A magnet rotor needs a plate at each end of its core. Let z = 0 be the core's end face, z outward.

The core is 48.6 across and its magnets reach 54.6. The shaft seat is 25.04, pressed; at one end a shaft collar, 30 across, stops the plate at z = 3. Three 3 mm rivets on radius 19, 120° apart, clamp core and plates; their heads are 5.2 across and 1.8 high. A glass bandage 0.3 thick is wound over the magnets and has to run out onto the plate. A ring with a wall of 1 mm then covers its edge, and may not stand above 55.2, because the rotor passes through a 56 bore. The plate must not short the magnets' flux, and should offer a place for balancing putty. A bearing boss stands at z = 13. Speed 2,000 rpm, 6,000 plates a year.

Steel here would bridge neighbouring poles at the magnets' ends, so the plate is aluminium 6061-T6, turned from bar and drilled.

The disc is 3 thick, which brings it to the shaft's collar. At the core it is as large as the magnets, 54.6, so the bandage runs on without a step. Between z = 1 and 3 it tapers to 52.6. That drop of 1 mm in radius makes room for the covering ring: 52.6 plus two layers of bandage and two walls of 1 mm comes to 55.2.

A rim carries on to z = 9 and gives the bandage's edge and the ring a bed 6 mm long, 4 mm short of the bearing boss. It is 48 inside. The rivet heads reach radius 21.6 and fit within it, and the hollow takes putty, which the rim holds against the spin.

The model, in CadQuery:

```python
"""Rotor end plate."""

import cadquery as cq

LEAD = 0.5  # lead-in chamfer
CORE_D = 48.6
CORE_BORE = 25
RIVET_R = 19
RIVET_HOLE = 3.1
MAGNET_T = 3
MAGNETS_D = CORE_D + 2 * MAGNET_T
END_PLATE_T, RIM_L, RIM_D, RIM_BORE = 3, 9, 52.6, 48


def bored(d, mouth, floor):
    """Contour of a seat, from its lead-in to its shoulder."""
    way = 1 if floor > mouth else -1
    return [(d / 2 + LEAD, mouth), (d / 2, mouth + way * LEAD), (d / 2, floor)]


END_PLATE_OUTSIDE = [(RIM_D / 2 - 0.3, RIM_L), (RIM_D / 2, RIM_L - 0.3), (RIM_D / 2, END_PLATE_T), (MAGNETS_D / 2, 1), (MAGNETS_D / 2, 0)]
END_PLATE_INSIDE = [*bored(RIM_BORE, RIM_L, END_PLATE_T), *bored(CORE_BORE, END_PLATE_T, 0)]

plate = (
    cq.Workplane("XZ")
    .polyline(END_PLATE_OUTSIDE + END_PLATE_INSIDE[::-1])
    .close()
    .revolve(360, (0, 0), (0, 1))
    .copyWorkplane(cq.Workplane("XY", origin=(0, 0, RIM_L)))
    .polarArray(RIVET_R, 0, 360, 3)
    .hole(RIVET_HOLE)
)

result = plate
```
